Each rod of a fast pick-and-place robot swings on a ball at either end, and this part is that ball with its mounting. It screws into an aluminium seat of about 19 mm diameter, with an M8 thread under a 9 mm centring bore 5 mm deep. The ball's centre must stand 22 mm above the seat. The mating socket is a dry acetal ring for a 20 mm ball. It covers half the ball, sits in a rod end of 18 mm radius and swings 50° to any side of the stud's axis. A rod passes up to about 500 N, reversing several times a second for two shifts a day. 2,400 are needed a year.

A dry plastic socket lasts only on a hard, smooth ball that does not rust. Stainless 420 can be hardened: the shape is turned, the ball hardened by induction and then ground.

The neck is a compromise between swing and strength. At 50° the socket's rim comes to 6.4 mm from the stud's axis. A neck of 8.5 mm diameter leaves 2 mm there. At its foot, 12 mm from the ball's centre, 500 N gives 6 N m and 100 MPa, which this steel takes easily. A 1.5 mm radius at both ends eases the notch.

Below the neck is a 13 mm hexagon, 9 mm high, for a plain spanner. The swinging rod end passes it by about 3 mm.

A close-fitting pilot, 9 mm across and 4 mm long, sets the ball's position, since a thread alone would let it wander. The M8 shank only clamps, with an undercut behind the pilot for the thread's run-out.

The part in CadQuery (millimetres):

```python
"""Ball stud."""

import math

import cadquery as cq

BALL_SPAN = 100  # between the balls of two studs, one on each end of a bar CROSS_L long
FIT = 0.03
CROSS_L = 56
BALL_D, BALL_NECK, NECK_FILLET, STUD_AF, STUD_COLLAR, STUD_HEX_L = 20, 8.5, 1.5, 13, 14.6, 9
STUD_M = 8
STUD_PILOT = 9
STUD_PILOT_L = 4
STUD_L = 17
STUD_RELIEF = (6.2, 2.5)
STUD_REACH = (BALL_SPAN - CROSS_L) / 2


def stud_shank_profile():
    m, pilot, (relief, relief_l) = STUD_M / 2, (STUD_PILOT - FIT) / 2, STUD_RELIEF
    return [(0, -STUD_L), (m - 1, -STUD_L), (m, 1 - STUD_L), (m, -STUD_PILOT_L - relief_l), (relief / 2, -STUD_PILOT_L - relief_l), (relief / 2, -STUD_PILOT_L),
            (pilot - 0.3, -STUD_PILOT_L), (pilot, 0.3 - STUD_PILOT_L), (pilot, 0), (STUD_COLLAR / 2, 0)]


def stud_section():
    fillet_x = BALL_NECK / 2 + NECK_FILLET  # centres of both neck fillets

    def fillet_point(y, angle):
        return (fillet_x - NECK_FILLET * math.cos(angle), y + NECK_FILLET * math.sin(angle))

    # fillet between the collar's cone and the neck
    cone = math.atan2((STUD_COLLAR - BALL_NECK) / 2, 2)
    low_y = STUD_HEX_L + 1 + NECK_FILLET * math.tan(cone / 2)

    # fillet between the neck and the ball
    drop = math.sqrt((BALL_D / 2 + NECK_FILLET) ** 2 - fillet_x**2)
    ball = math.atan2(drop, fillet_x)
    high_y = STUD_REACH - drop

    return (
        cq.Workplane("XZ")
        .polyline([*stud_shank_profile(), (STUD_COLLAR / 2, STUD_HEX_L - 1), fillet_point(low_y, -cone)])
        .threePointArc(fillet_point(low_y, -cone / 2), fillet_point(low_y, 0))
        .lineTo(*fillet_point(high_y, 0))
        .threePointArc(fillet_point(high_y, ball / 2), fillet_point(high_y, ball))
        .threePointArc((BALL_D / 2, STUD_REACH), (0, STUD_REACH + BALL_D / 2))
        .close()
    )


hex_cutter = (
    cq.Workplane("XY")
    .circle(STUD_COLLAR)
    .polygon(6, STUD_AF / math.cos(math.pi / 6))
    .extrude(STUD_HEX_L)
)

result = stud_section().revolve(360, (0, 0, 0), (0, 1, 0)).cut(hex_cutter)
```
